- Fixed body of a driven exoskeleton joint. It joins bearing, reducer, motor and upper limb link.
- Datum: joint axis; z = 0 at the output arm's face, outboard positive; y toward the link.
- Bearing: 66 mm outside, z 7 to 15. A ring clamps its outer race at z 7 with eight M3 on a 73 mm circle and two 3 mm dowels at ±45°.
- Reducer ring: 70 mm outside, z 25.5 to 31.5, eight M3 on 62 mm. A 50.8 mm cup turns inside.
- Motor plate: 74.5 mm spigot, rim at z 36, six M3 on 82 mm.
- Link: 35 mm wide, from y 46, face at z 9, four M6 at x ±10, y 54 and 84.
- Cover: M3 radially at ±120°, z 21, and axially at y 66. Its drum leaves 48 mm radius and is open along the link.
- Peak torque 60 N m, indoors.
- 180 a year.

Bearing, reducer and motor must share one axis, so I put all three seats in one piece. It is milled from 7075 plate with the seats bored; 180 a year doesn't pay for a casting tool.

The body is 80 mm across, with six ears for the motor plate's screws that reach 45.5 mm from the axis, inside the cover. Its lower face is at z 7.2, 0.2 mm behind the bearing, so the clamping ring presses on the race and not on the housing.

The link lies in a 35.1 mm wide seat under an 8 mm thick lug. At 60 N m each M6, 18 mm from the pattern's centre, holds 60,000 / (4 × 18) = 830 N, which the clamped joint carries by friction.

To save mass I cut eight lobes between the reducer's screws and two pockets in the lug, which leave a 2 mm floor over the link. Pocket corners have a 5.5 mm radius for the cutter.

The model, in build123d:

```python
"""Housing."""

import math
from typing import NamedTuple
from build123d import *

PRESS = 0.02
LEAD_IN = 0.5
BEARING_OD = 66
BEARING_Z = 7
BEARING_W = 8
BEARING_TOP = BEARING_Z + BEARING_W
NIP = 0.2  # the housing's lower face stands back by this much, so that the clamping ring presses on the bearing's outer race
HOUSING_Z = BEARING_Z + NIP
OUTER_SHOULDER = 61
RELIEF = 0.5
FLEX_Z, GEAR_L, GEAR_OD, SPLINE_T = 17.5, 14, 70, 6  # short-cup strain wave set, size 20
GEAR_TOP = FLEX_Z + GEAR_L
SPLINE_Z = GEAR_TOP - SPLINE_T
CUP_ROOM = 56
SPLINE_PCD = 62
HOUSING_R, HOUSING_TOP, MOUTH_D = 40, 36, 74.5
CUP_LOBE_PCD, CUP_LOBE_D, LUG_POCKET, LUG_POCKET_Z = 55, 14, (6, 19.5, 60.5, 77.5), 11  # lightening
EAR_PCD, EAR_R, EAR_BLEND = 82, 4.5, 5.5
LUG_W, LUG_END, LUG_TOP, LUG_CORNER = 45, 92, 17, 8
BAR_W, SEAT_START, SEAT_Z, CORNER = 35, 46, 9, 3.5  # the link's end lies in a seat under the lug
BAR_PLAY = 0.1
LINK_BOLTS = [(x, y) for x in (-10, 10) for y in (54, 84)]  # four M6 on 20 x 30
RING_PCD = 73
RING_DOWEL_D = 3
RING_DOWEL_ANGLE = 45
COVER_SCREW_Z = 21
COVER_SCREW_ANGLES = (-120, 120)
COVER_POST = (0, 66)
CLEAR = {3: 3.4, 4: 4.5, 5: 5.5, 6: 6.6}
PITCH = {3: 0.5, 4: 0.7, 5: 0.8, 6: 1, 8: 1.25}
UP, DOWN = (0, 0, 1), (0, 0, -1)
LOW = (Align.CENTER, Align.CENTER, Align.MIN)


def sin(degrees):
    return math.sin(math.radians(degrees))


def cos(degrees):
    return math.cos(math.radians(degrees))


def polar(r, angle):
    return r * sin(angle), r * cos(angle)


def circle_of(pcd, count, first=0):
    return [polar(pcd / 2, first + 360 * k / count) for k in range(count)]


def at_height(points, z):
    return [(x, y, z) for x, y in points]


class Holes(NamedTuple):
    """Like holes. kind: plain, tap or ream; sink: the diameter of a countersink."""
    mouths: list
    along: tuple
    d: float
    depth: float
    kind: str = "plain"
    blind: bool = False
    sink: float = 0
    fine: float = 0

    @property
    def pitch(self):
        return self.fine or PITCH[self.d]

    @property
    def drilled(self):
        """Diameter and depth of the drill that comes first."""
        if self.kind == "tap":
            return self.d - self.pitch, self.depth + 2 * self.pitch * self.blind
        return (round(self.d - 0.2, 1) if self.kind == "ream" else self.d), self.depth


def drill(*patterns):
    for holes in patterns:
        with Locations(*[Plane(mouth, z_dir=holes.along) for mouth in holes.mouths]):
            Cylinder(holes.d / 2, holes.depth, align=LOW, mode=Mode.SUBTRACT)
            if holes.blind and holes.kind == "tap":
                Cylinder(holes.drilled[0] / 2, holes.drilled[1], align=LOW, mode=Mode.SUBTRACT)
            elif holes.blind:
                with Locations((0, 0, holes.depth)):
                    Cone(holes.drilled[0] / 2, 0, 0.3 * holes.drilled[0], align=LOW, mode=Mode.SUBTRACT)
            if holes.sink:
                Cone(holes.sink / 2, holes.d / 2, (holes.sink - holes.d) / 2, align=LOW, mode=Mode.SUBTRACT)


def layer(sketch, z0, z1, mode=Mode.ADD):
    extrude(Plane.XY.offset(z0) * sketch, z1 - z0, dir=UP, mode=mode)


def discs(points, d, z0, z1, mode=Mode.ADD):
    with Locations(*at_height(points, z0)):
        Cylinder(d / 2, z1 - z0, align=LOW, mode=mode)


def disc(d, z0, z1, mode=Mode.ADD):
    discs([(0, 0)], d, z0, z1, mode)


def seat(d, mouth, floor):
    """A bore on the axis with a lead-in at its mouth."""
    disc(d, min(mouth, floor), max(mouth, floor), Mode.SUBTRACT)
    with Locations(Plane((0, 0, mouth), z_dir=UP if floor > mouth else DOWN)):
        Cone(d / 2 + LEAD_IN, d / 2, LEAD_IN, align=LOW, mode=Mode.SUBTRACT)


def panel(x0, x1, y0, y1, r=0):
    with BuildSketch() as sketch:
        with Locations(((x0 + x1) / 2, (y0 + y1) / 2)):
            RectangleRounded(abs(x1 - x0), abs(y1 - y0), r) if r else Rectangle(abs(x1 - x0), abs(y1 - y0))
    return sketch.sketch


def strip(width, y0, y1, r=0, x=0):
    return panel(x - width / 2, x + width / 2, y0, y1, r)


def inside_corners(sketch):
    face = sketch.faces()[0]
    found = []
    for vertex in face.outer_wire().vertices():
        around = sum(face.is_inside((vertex.X + x, vertex.Y + y, 0)) for x, y in circle_of(0.2, 36, 1))
        if around > 19:
            found.append(vertex)
    return found


EAR_POINTS = circle_of(EAR_PCD, 6, 30)
RING_POINTS = circle_of(RING_PCD, 8, 22.5)
SPLINE_POINTS = circle_of(SPLINE_PCD, 8, 22.5)
RING_DOWEL_POINTS = [polar(RING_PCD / 2, s * RING_DOWEL_ANGLE) for s in (-1, 1)]


def eared_outline(lug=False):
    with BuildSketch() as sketch:
        Circle(HOUSING_R)
        with Locations(*EAR_POINTS):
            Circle(EAR_R)
        if lug:
            add(strip(LUG_W, 0, LUG_END, LUG_CORNER))
        fillet(inside_corners(sketch), EAR_BLEND)
    return sketch.sketch


HOUSING_HOLES = [
    Holes(at_height(EAR_POINTS, HOUSING_TOP), DOWN, 3, 7.5, "tap", True),
    Holes(at_height(SPLINE_POINTS, SPLINE_Z), DOWN, 3, 7, "tap", True),
    Holes(at_height(LINK_BOLTS, LUG_TOP), DOWN, CLEAR[6], LUG_TOP - SEAT_Z),
    Holes(at_height([COVER_POST], LUG_TOP), DOWN, 3, LUG_TOP - SEAT_Z, "tap"),
    Holes(at_height(RING_POINTS, HOUSING_Z), UP, 3, 6, "tap", True),
    Holes(at_height(RING_DOWEL_POINTS, HOUSING_Z), UP, RING_DOWEL_D - PRESS, 6, "ream", True),
    *[Holes([(*polar(HOUSING_R, a), COVER_SCREW_Z)], (*polar(-1, a), 0), 3, 6, "tap", True) for a in COVER_SCREW_ANGLES],
]
HOUSING_SEATS = [(MOUTH_D, HOUSING_TOP, GEAR_TOP), (GEAR_OD, GEAR_TOP, SPLINE_Z), (BEARING_OD, HOUSING_Z, BEARING_TOP)]

with BuildSketch() as lobed:
    Circle(CUP_ROOM / 2)
    with Locations(*circle_of(CUP_LOBE_PCD, len(SPLINE_POINTS))):
        Circle(CUP_LOBE_D / 2)
    fillet(inside_corners(lobed), 2)
with BuildPart() as part:
    layer(eared_outline(), HOUSING_Z, HOUSING_TOP)
    layer(eared_outline(lug=True), HOUSING_Z, LUG_TOP)
    disc(CUP_ROOM, BEARING_Z, HOUSING_TOP, Mode.SUBTRACT)
    layer(lobed.sketch, LUG_TOP, HOUSING_TOP, Mode.SUBTRACT)
    for s in (-1, 1):
        layer(panel(s * LUG_POCKET[0], s * LUG_POCKET[1], *LUG_POCKET[2:], EAR_BLEND), LUG_POCKET_Z, LUG_TOP, Mode.SUBTRACT)
    disc(OUTER_SHOULDER, BEARING_Z, BEARING_TOP + RELIEF, Mode.SUBTRACT)
    for bore in HOUSING_SEATS:
        seat(*bore)
    layer(strip(BAR_W + BAR_PLAY, SEAT_START - 1, LUG_END + BAR_W, CORNER), BEARING_Z, SEAT_Z, Mode.SUBTRACT)
    drill(*HOUSING_HOLES)

result = part.part
```
